Two of the spikes round a toy dinosaur's frill are this size, so 200,000 a year. Each glows from an LED behind its root and should look like ringed horn, about 15 mm long and 11 mm across at the base.

The frill's front and back shells close round its root. Measured along the spike's axis from its base, the socket has a round opening 7.6 mm across, through a lip from -0.05 to -1.7 mm. Behind that it is 9.8 mm across down to -7 mm, then tapers toward the lamp. A child will pull the spike, and it must hold 90 N. Nobody should get hurt falling on the tip.

It has to carry light and survive knocks, so it is moulded in clear polycarbonate.

Since two shells close round the root, a shape can hold it and no glue is needed. A neck 7.4 mm across passes the lip, and a flange 9.4 mm across and 1.2 thick sits behind it, 0.9 mm wider than the opening on each side. At 90 N the neck sees about 4 MPa and the flange shears at about 3.

The spike is hollow from the root up to 12.3 mm, with a bore of 5 mm that narrows toward the tip. The LED shines up the bore, and the thick section is cored out. The outside steps in twice, which gives the rings and edges that catch the light. The last 2.7 mm are solid and end in a round nose. The piece lies in the parting of the mould, and a slide forms the hollow.

CAD program (FreeCAD, mm):

```python
"""Middle spike."""

import FreeCAD as App
import Part
from FreeCAD import Vector

SPIKE_SIZES = {"long": (13, 18), "middle": (11, 15), "short": (9.5, 10)}  # base diameter, length
size = "middle"

d, length = SPIKE_SIZES[size]
r = d / 2
steps = [(0, 1), (0.3, 0.93), (0.31, 0.87), (0.56, 0.75), (0.57, 0.69), (0.8, 0.52)]

points = [
    Vector(0, 0, 0.82 * length),
    Vector(0.18 * r, 0, 0.78 * length),
    Vector(r - 3.1, 0, 0),
    Vector(r - 3, 0, -3),
    Vector(r - 0.8, 0, -3),
    Vector(r - 0.8, 0, -1.8),
    Vector(r - 1.8, 0, -1.8),
    Vector(r - 1.8, 0, 0),
] + [Vector(r * k, 0, length * h) for h, k in steps]
outside = Part.makePolygon(points)

top = Vector(0, 0, length)
tip = Part.BSplineCurve()
tip.interpolate(
    Points=[points[-1], Vector(0.27 * r, 0, 0.96 * length), top],
    InitialTangent=Vector(-0.35, 0, 1),
    FinalTangent=Vector(-1, 0, 0),
)

profile = Part.Wire(outside.Edges + [tip.toShape(), Part.LineSegment(top, points[0]).toShape()])
cone = Part.Face(profile).revolve(Vector(0, 0, 0), Vector(0, 0, 1), 360)

result = cone
Part.show(result)
```
